- A peg that holds the fixed end of a hatch's balance spring.
- Datum: the face of the 3 mm steel plate on which it stands, with the peg's axis square to it. The plate has a 6.6 mm hole for an M6 bolt and 10 mm of steel round the hole's centre.
- Spring: 30 mm outside diameter, its hook of 3.6 mm wire. The coils run beside a board level with the plate's face and must not rub on it.
- The hook must be free to turn as the hatch swings through 68 degrees, and must not slip off. A washer 18 mm across can close the outer end.
- Load: 395 N, square to the axis.
- Quantity: 40,000 a year. Unheated loft.

I make this a stepped sleeve with a 6.4 mm bore, clamped by a long M6 bolt, so the clamp runs steel on steel from washer to plate. It is cold formed from C10C and zinc plated, which suits a small round part in these numbers.

The body is 14 mm across and 16 mm long. The hook runs on a 9 mm neck, 6 mm long, which gives 3.6 mm wire 2.4 mm of play between shoulder and washer. The spring's middle then lies about 19 mm from the plate, and its 15 mm radius clears the board by 4 mm.

The pull tips the post with 395 x 19 = 7.5 N m. About the body's 7 mm edge that needs 1.1 kN of bolt tension, which an M6 gives easily. The body's edges are rounded by 0.4 mm.

The part in CadQuery (millimetres):

```python
"""Spring post."""

import cadquery as cq

BUSH_D = 14
BUSH_NECK = 9
BUSH_BORE = 6.4
BUSH_ROUND = 0.4
SPRING_POST = (16, 6)


def bush(body, neck):
    return (
        cq.Workplane("XY")
        .circle(BUSH_D / 2)
        .extrude(body)
        .edges("%CIRCLE")
        .fillet(BUSH_ROUND)
        .faces(">Z")
        .workplane()
        .circle(BUSH_NECK / 2)
        .extrude(neck)
        .faces(">Z")
        .workplane()
        .hole(BUSH_BORE)
    )


result = bush(*SPRING_POST)
```
